Four a year: a bracket that hangs a steering servo and paddle behind a robot's side rail, under water. One design must serve both sides.

Datum: the paddle's stalk axis, z outward, x towards the bow.
- Servo: case 40 x 20.2 mm, from x = -30 to 10; tabs' top face at z = -16, holes 49.5 x 10 mm apart, centred at x = -10. Along the middle of that face stands a rib, 1.4 mm thick and up to 2.5 mm high. The servo's 20 mm horn ends at z = 0.5.
- Stalk bush: 14.08 mm outside, with an 18 mm flange, from z = 6.6 to 24.6; the flange is 1.2 mm thick, on the servo's side.
- Rail: its outer rear corner is at x = 40, z = 0, and it runs forward, 25° inboard. Its end has a pocket 20 mm deep, 17 mm high, 6 to 16 mm in from the outer face and open inboard, with screw holes 5 and 15 mm from the end.
- Hull cap: its rear face is 6 mm ahead of the rail's end and begins 1.5 mm inboard of the pocket. Stop it backing out, against 71 N.

The paddle takes 20 N, 107 mm out and 70 mm above the stalk's axis.

The bracket ties three directions together, and the rail meets the servo at an odd angle. Sintered PA12 makes that in one piece, and the neck is reamed so that the bush sits true.

A tongue, 16.6 mm high and 10 mm thick, fills the rail's pocket and takes two M3 screws into brass inserts. The knock bends it sideways at the rail's end by 20 x 116.5 = 2,330 N mm, or 8.4 MPa. Its height above the stalk adds about 3 MPa, before the screw holes are counted. The tongue's inboard side ends in a nose that stands 0.8 mm behind the hull cap and blocks it.

The servo goes in from behind and hangs by its tabs on four M4 inserts. A raised lip, 5 mm deep, frames the tabs.

The neck is 29 mm across. It has a 21 mm chamber for the horn and then a 14 mm bore, which leaves 7.5 mm of wall round the bush. The bush is pressed in from the servo's side, against a step. The shape is the same above and below, so it turns over for the other side.

The model, in FreeCAD:

```python
"""Rear housing. Laps the rail's end, stops the rear cap from backing out, frames the steering servo and carries the stalk in its neck; z is the stalk's axis."""

import math
import FreeCAD as App
import Part
from FreeCAD import Vector

INSERT_D = {3: 4, 4: 5}
INSERT_L = {3: 4, 4: 6}
CHAMFER, LEAD_IN = 0.5, 0.3
TUBE_L = 268
TUBE_FRONT = -7
TUBE_REAR = TUBE_FRONT - TUBE_L
REAR_LIP = 8
CAP_T = 12
CAP_PILOT_L = 2
CAP_SEAT = TUBE_REAR - REAR_LIP
CAP_INSIDE = CAP_SEAT + CAP_PILOT_L
CAP_OUTSIDE = CAP_INSIDE - CAP_T
RAIL_IN = 63
RAIL_OUT = 75
RAIL_H = 22
RAIL_REAR = -299
LAP_L, LAP_Y, LAP_H, LAP_SCREWS = 20, 69, 17, (-284, -294)
KEY_Y = 59
CAP_PLAY = 0.8                                                       # takes up the lengths of rail and hull
SERVO_L = 40
SERVO_W = 20.2
SERVO_AXIS = 10
SERVO_TOP = 36.5
SERVO_H = 41.7
SERVO_MID = SERVO_AXIS - SERVO_L / 2
TAB_L = 54.4
TAB_Z = 24.3
TAB_T = 2.4
TAB_PITCH = (49.5, 10)
TAB_HOLES = [(SERVO_MID + i * TAB_PITCH[0] / 2, j * TAB_PITCH[1] / 2) for i in (1, -1) for j in (1, -1)]
HORN_D = 20
HORN_WEB = 1.5
CRADLE_PLAY = 0.2
SPLAY, STEER_K = 65, 40          # the stalk's angle from straight aft, and its place along the housing
HOUSING_T, HOUSING_L, HOUSING_H, HOUSING_LIP, HOUSING_NOSE = 16, 81, 28, 5, 52
STEER_SERVO_Z = -HOUSING_T - TAB_Z - TAB_T
STEER_HORN_Z = STEER_SERVO_Z + SERVO_H
HORN_FACE_Z = STEER_HORN_Z + HORN_WEB
NECK_D, NECK_L, NECK_EDGE, HORN_ROOM = 29, 24, 1.5, HORN_D + 1
STALK_HEAD_T = 5.5
HORN_GAP = 0.5
SLEEVE_D = 14
SLEEVE_FLANGE_T = 1.2
STALK_PLAY = 0.1
STALK_Z = HORN_FACE_Z + HORN_GAP
SLEEVE_Z = STALK_Z + STALK_HEAD_T + STALK_PLAY


def block(x, y, z):
    """A box between pairs of coordinates."""
    (x0, x1), (y0, y1), (z0, z1) = sorted(x), sorted(y), sorted(z)
    return Part.makeBox(x1 - x0, y1 - y0, z1 - z0, Vector(x0, y0, z0))


def socket(body, d, start, way, depth):
    """A hole with a lead-in at its mouth."""
    body = body.cut(Part.makeCylinder(d / 2, depth, start, way))
    return body.cut(Part.makeCone(d / 2 + LEAD_IN, d / 2, LEAD_IN, start, way))


def flare(x, y, z, way):
    """The lead-in round a rectangular pocket whose mouth lies at z and that runs along way."""
    rims = [outline([Vector(x[0] - e, y[0] - e, z + way * (CHAMFER - e)),
                     Vector(x[1] + e, y[0] - e, z + way * (CHAMFER - e)),
                     Vector(x[1] + e, y[1] + e, z + way * (CHAMFER - e)),
                     Vector(x[0] - e, y[1] + e, z + way * (CHAMFER - e))]) for e in (CHAMFER, 0)]
    return Part.makeLoft(rims, True, True)


def both(half):
    return (-half, half)


def outline(points):
    return Part.makePolygon(points + points[:1])


def slab(points, half):
    """A profile in x and z, extruded by half to each side of y = 0."""
    face = Part.Face(outline([Vector(x, -half, z) for x, z in points]))
    return face.extrude(Vector(0, 2 * half, 0))


STALK = Vector(-math.cos(math.radians(SPLAY)), -math.sin(math.radians(SPLAY)), 0)
INBOARD = Vector(STALK.y, -STALK.x, 0)
STEER_ORIGIN = Vector(RAIL_REAR, -RAIL_OUT, 0) + INBOARD * STEER_K
STEER_X = INBOARD * -1


def local(x, y):
    p = Vector(x, y, 0) - STEER_ORIGIN
    return p.dot(STEER_X), p.dot(STALK)


far, near, nose = STEER_K - HOUSING_L, SERVO_MID + TAB_L / 2 + 4, CAP_OUTSIDE - CAP_PLAY
inward, seat, roof = Vector(STEER_X.y, 0, STALK.y), SLEEVE_Z + SLEEVE_FLANGE_T, STEER_SERVO_Z + SERVO_TOP + 1
up = Vector(0, 0, 1)

housing = block((far, near), both(HOUSING_H / 2), (-HOUSING_T - HOUSING_LIP, 0))
housing = housing.makeFillet(5, [e for e in housing.Edges if e.BoundBox.ZLength > 1])
housing = housing.makeFillet(2, [e for e in housing.Edges if e.CenterOfMass.z > -0.1])

arm = [local(RAIL_REAR, -KEY_Y), local(RAIL_REAR, -HOUSING_NOSE), (near - 2, -HOUSING_T), (near - 2, 0), local(RAIL_REAR, -RAIL_OUT)]
housing = housing.fuse(slab(arm, RAIL_H / 2)).removeSplitter()
tongue = [(RAIL_REAR, -LAP_Y), (RAIL_REAR + LAP_L - 1, -LAP_Y), (RAIL_REAR + LAP_L, 1 - LAP_Y), (RAIL_REAR + LAP_L, -KEY_Y - 1), (RAIL_REAR + LAP_L - 1, -KEY_Y),
          (nose, -KEY_Y), (nose, -HOUSING_NOSE), (RAIL_REAR, -HOUSING_NOSE)]
housing = housing.fuse(slab([local(x, y) for x, y in tongue], LAP_H / 2 - CRADLE_PLAY)).removeSplitter()

neck = Part.makeCylinder(NECK_D / 2, NECK_L + HOUSING_T / 2, Vector(0, 0, -HOUSING_T / 2))
neck = neck.makeFillet(NECK_EDGE, [e for e in neck.Edges if e.CenterOfMass.z > NECK_L - 0.1])
housing = housing.fuse(neck).removeSplitter()

housing = housing.cut(Part.makeCylinder(HORN_ROOM / 2, seat + HOUSING_T, Vector(0, 0, -HOUSING_T)))
housing = socket(housing, SLEEVE_D, Vector(0, 0, seat), up, NECK_L - seat)
room = SERVO_W / 2 + CRADLE_PLAY
housing = housing.cut(block((far, near - 2), both(room), (-HOUSING_T - HOUSING_LIP, -HOUSING_T)))
window = (SERVO_AXIS - SERVO_L - CRADLE_PLAY, SERVO_AXIS + CRADLE_PLAY)
housing = housing.cut(block(window, both(room), (-HOUSING_T, roof)))
housing = housing.cut(flare(window, both(room), -HOUSING_T, 1))
housing = housing.cut(block((SERVO_MID - TAB_L / 2, SERVO_MID + TAB_L / 2), both(1), (-HOUSING_T, -HOUSING_T + 3)))
for x, y in TAB_HOLES:
    housing = socket(housing, INSERT_D[4], Vector(x, y, -HOUSING_T), up, INSERT_L[4] + 1.5)
for x in LAP_SCREWS:
    u, w = local(x, -LAP_Y)
    housing = socket(housing, INSERT_D[3], Vector(u, 0, w), inward, LAP_Y - RAIL_IN)

result = housing.removeSplitter()
Part.show(result)
```
